- Lifts one corner of a 94 g toy quadcopter and turns clockwise seen from above. Two of the craft's four rotors turn this way.
- Shaft: 1.0 mm, upright, standing 5 mm above the motor's shoulder.
- Motor holder: 10.2 mm across, its top 1.2 mm above the shoulder.
- Duct: 59 mm bore round the shaft, from 3.6 mm above the shoulder.
- Duty: 23.5 g of lift in hover near 24,000 rpm; 38 g at 30,000 rpm for at most 1.7 mN m.
- It will strike fingers, curtains and floors.
- An assembler must tell it from the anticlockwise kind at a glance, and an owner must be able to change it.
- 200,000 a year.

A blade that hits things should bend rather than splinter, so it is injection moulded in PP. Two blades reach 27.5 mm, which leaves 2 mm to the duct.

The chord peaks at 8.4 mm halfway out. The slope falls from 0.48 near the hub to 0.14 at the tip, because the tip moves fastest. The section is cambered by 6 % and 0.9 mm thick, enough for PP to fill, with a round nose and a thinned trailing edge.

At 30,000 rpm the tip runs at 3,142 rad/s × 27.5 mm = 86 m/s. An even blade would see ρv²/2 = 3.4 MPa, the narrow root about twice that. Lift adds roughly 0.19 N × 18 mm / 0.33 mm³ = 10 MPa, so the sum is a little over half of PP's yield near 30 MPa.

The hub's 0.95 mm bore presses onto the 1.0 mm shaft and can be pulled off again. The bore is 3.7 mm deep and blind, so the shaft's end sets the height and the blades clear the motor holder. One raised pip on each blade marks the hand.

CAD program (build123d, mm):

```python
"""Propeller CW. z = 0 is the hub's lower end, 1.3 mm above the motor's shoulder; POD_BOTTOM, MOTOR_Z and HUB_Z are heights above the ground on which the craft stands."""

import math
from build123d import *

PIPS, PIP_D, PIP_H, PIP_PITCH = {"CW": 1, "CCW": 2}, 1, 0.3, 2  # a propeller goes on the arm that has as many pips as its blades
DRAFT = 1
POD_BOTTOM = 11.4
POD_SEAT = 1
MOTOR_L = 20
SHAFT_OUT = 5
MOTOR_Z = POD_BOTTOM + POD_SEAT + MOTOR_L
HUB_D, HUB_Z, HUB_H, HUB_BORE = 4.4, 33.7, 6.3, 0.95  # stock bore for a 1 mm shaft
HUB_BORE_DEEP = MOTOR_Z + SHAFT_OUT - HUB_Z  # the hub stops on the shaft's end
BLADE_Z, BLADE_T, BLADE_CAMBER, BLADE_PIP_R = 2.9, 0.9, 0.06, 12  # the camber is a share of the chord
BLADE_FOIL = [(0.04, 0.55), (0.15, 0.9), (0.35, 1), (0.65, 0.95), (0.85, 0.82), (1, 0.35)]  # shares of chord and thickness: a round nose, a wall that fills, a bevelled trailing edge
BLADE_ROWS = [(1, 2.8, 0.4), (5, 5, 0.48), (9, 7.4, 0.44), (14, 8.4, 0.29), (19, 7.8, 0.21), (23, 6.4, 0.17), (26, 4.2, 0.15), (27.5, 1.8, 0.14)]  # radius, chord, slope


def lean(height, draft=DRAFT):
    return abs(height) * math.tan(math.radians(draft))


def peg(d, z0, z1, at=(0, 0), draft=DRAFT):
    """A round post, d across at z0, that narrows by its draft toward z1."""
    base = Plane((*at, z0), (1, 0, 0), (0, 0, 1 if z1 > z0 else -1))
    if not draft:
        return Solid.make_cylinder(d / 2, abs(z1 - z0), base)
    return Solid.make_cone(d / 2, d / 2 - lean(z1 - z0, draft), abs(z1 - z0), base)


def camber_point(chord, slope, share):
    """y and z on a blade's middle line, that share of the chord behind its leading edge."""
    y = (0.5 - share) * chord
    return y, BLADE_Z + slope * y + 4 * BLADE_CAMBER * chord * share * (1 - share)


def blade_section(radius, chord, slope):
    def point(share, thick):
        y, z = camber_point(chord, slope, share)
        return Vector(radius, y, z + thick * BLADE_T / 2)

    upper, lower = ([point(0, 0)] + [point(share, side * thick) for share, thick in BLADE_FOIL] for side in (1, -1))
    knots = [0] + [math.sqrt(share) for share, _ in BLADE_FOIL]
    faces = [Edge.make_spline(points, parameters=knots) for points in (upper, lower)]
    return Wire([faces[0], Edge.make_line(upper[-1], lower[-1]), faces[1]])


def propeller(pips):
    """Anticlockwise, with that many pips on each blade."""
    with BuildPart() as rotor:
        with BuildSketch(Plane.XZ):
            with BuildLine():
                Polyline((0, HUB_H), (0, HUB_BORE_DEEP), (HUB_BORE / 2, HUB_BORE_DEEP), (HUB_BORE / 2, 0.3), (HUB_BORE / 2 + 0.3, 0), (HUB_D / 2 - 0.15, 0),
                         (HUB_D / 2, BLADE_Z - 1.4), (HUB_D / 2, BLADE_Z + 1.5))
                RadiusArc((HUB_D / 2, BLADE_Z + 1.5), (0.6, HUB_H), -2)
                Line((0.6, HUB_H), (0, HUB_H))
            make_face()
        revolve(axis=Axis.Z)
        with PolarLocations(0, 2):
            add(Solid.make_loft([blade_section(*row) for row in BLADE_ROWS]))
            for k in range(pips):
                add(peg(PIP_D, BLADE_Z + 0.3, BLADE_Z + BLADE_T + PIP_H, (BLADE_PIP_R + k * PIP_PITCH, 0), 5))
    return rotor.part


with BuildPart() as rotor:
    add(propeller(PIPS["CW"]).mirror(Plane.XZ))

result = rotor.part
```
